Half of a hollow float that keeps a pool cleaner upright: the pair should lift with at least 0.4 N, 3 m under water, where 0.3 bar presses on it. It sits in a rigid frame 13 mm thick, centred on the middle plane, whose opening is a lopsided oval of about 77 x 34 mm, and must not slip through or rattle; the other half comes from the far side, meets it watertight on the middle plane, and has a rebate there, 0.95 mm inside its outer face and 2.3 mm deep. There is room to 30 mm from the middle plane, the water is chlorinated, and 50,000 of this half are needed a year.

Lift needs closed volume, and outside pressure asks for curved walls. So this half is a dome on a short waist, injection moulded in ABS, which can be closed with solvent.

The waist fits the frame's opening with 0.2 mm of play. The dome starts 6.8 mm from the middle plane, 0.3 mm clear of the frame, and overlaps its edge by over 1 mm. The halves therefore close on their own seam and not on the frame. A tongue 2 mm deep enters the other half's rebate with 0.15 mm of play and locates the joint.

With a plain waist the float can rattle: the closed pair is free to shift 0.6 mm across the frame and 0.4 mm within its opening. So the waist has four pointed crush ribs along the pull, two near each end of the oval, where the frame gives least. They are 0.4 mm high, and the opening squeezes them by 0.2 mm, which centres the pair and grips it against sliding across the frame. They start low, 1 mm from the middle plane, to lead the half in. The other half needs none, and so slides in freely to close the seam.

The dome rises 15.7 mm, to about 22 mm from the middle plane. Its wall is 2.2 mm at the crown and thicker at the shoulder. The pair displaces about 76 cm³ and weighs about 25 g, which leaves some 0.5 N of lift.

The part in build123d (millimetres):

```python
"""Float right."""

import math
from build123d import *

DRAFT = 0.015  # mm a mm on walls along a mould's pull
PLAY = 0.3  # between mouldings that slide into each other
FLOAT = [(-106, 91), (-109, 104), (-102, 123), (-90, 141), (-73, 154), (-61, 156), (-54, 149), (-53, 137), (-59, 122), (-70, 108), (-84, 96), (-97, 89.5)]
FRAME_HALF = 6.5
SHOULDER = 1.2
SHELL, SEAT_PLAY, TONGUE, TONGUE_PLAY, REBATE_WALL = 2.2, 0.2, 2, 0.15, 0.95
SHOULDER_PLAY = 0.3  # a side, so that the halves always close on their seam and not on the frame
FLOAT_SHOULDER_Y, FLOAT_DOME = FRAME_HALF + SHOULDER_PLAY, 15.7
CRUSH_HEIGHT, CRUSH_HALF, CRUSH_SUNK = 0.4, 0.4, 0.3  # ribs on the waist, which the frame's opening squeezes by 0.2; their roots are sunk in the wall
CRUSH_AT = (0.07, 0.44, 0.59, 0.95)  # shares of the way round the oval: two ribs near each end


def side(y):
    """The plane of a side view at y."""
    return Plane.XZ.offset(-y)


def oval(points, by, y, size=1.0):
    """A smooth closed side view at y, grown all round by so much, and scaled about its middle."""
    turn = sum(a[0] * b[1] - a[1] * b[0] for a, b in zip(points, points[1:] + points[:1]))
    middle = sum((Vector(p) for p in points), Vector()) / len(points)
    curve = Edge.make_spline([Vector(p) for p in points], periodic=True)
    count, normal = 4 * len(points), Vector(0, 0, math.copysign(1, turn))
    spots = [curve.position_at(k / count) + curve.tangent_at(k / count).cross(normal) * by for k in range(count)]
    line = Edge.make_spline([middle + (p - middle) * size for p in spots], periodic=True, parameters=list(range(len(spots) + 1)))
    return side(y) * Face(Wire([line]))


def float_dome(way, less):
    """Sections of a float half's dome from its shoulder to its top: outside, or so much further in."""
    angles = [math.radians(a) for a in (0, 18, 36, 54, 70, 84)]
    return [oval(FLOAT, 0.2 - less, way * (FLOAT_SHOULDER_Y + (FLOAT_DOME - min(less, SHELL)) * math.sin(a)), math.cos(a)) for a in angles]


def tongue(outline, way):
    """Sections of the tapered lip on a right half (way 1), or of the wider and deeper rebate in a left one, that locates the two for welding."""
    face = -SHOULDER - SEAT_PLAY - REBATE_WALL - (way > 0) * TONGUE_PLAY
    return [oval(outline, face, 0.5), oval(outline, face - 0.06, -TONGUE - (way < 0) * PLAY)]


def crush_rib(share, height, y):
    """A crush rib's pointed section at y, so high on the waist and at this share of the way round the float's oval."""
    curve = Edge.make_spline([Vector(p) for p in FLOAT], periodic=True)
    along = curve.tangent_at(share)
    out = along.cross(Vector(0, 0, -1))  # the oval's points run clockwise
    foot = curve.position_at(share) + out * (DRAFT * y - SHOULDER - SEAT_PLAY)
    root = foot - out * CRUSH_SUNK
    return side(y) * Face(Wire.make_polygon([foot + out * height, root + along * CRUSH_HALF, root - along * CRUSH_HALF]))


way = 1

waist, shoulder = -SHOULDER - SEAT_PLAY, way * FLOAT_SHOULDER_Y
with BuildPart() as half:
    loft([oval(FLOAT, waist, 0), oval(FLOAT, waist + DRAFT * FLOAT_SHOULDER_Y, shoulder)], ruled=True)
    loft(float_dome(way, 0))
    loft(tongue(FLOAT, way), ruled=True, mode=Mode.ADD if way > 0 else Mode.SUBTRACT)
    loft([oval(FLOAT, waist - SHELL + 0.1, -way * (TONGUE + 1)), oval(FLOAT, waist - SHELL, shoulder)], ruled=True, mode=Mode.SUBTRACT)
    loft(float_dome(way, 0.2 - waist + SHELL), mode=Mode.SUBTRACT)
    # The crush ribs rise from a low lead-in, and run on into the dome's shoulder
    for share in CRUSH_AT:
        loft([crush_rib(share, 0.1, 1), crush_rib(share, CRUSH_HEIGHT, 3), crush_rib(share, CRUSH_HEIGHT, shoulder + 0.2)], ruled=True)

result = half.part
```
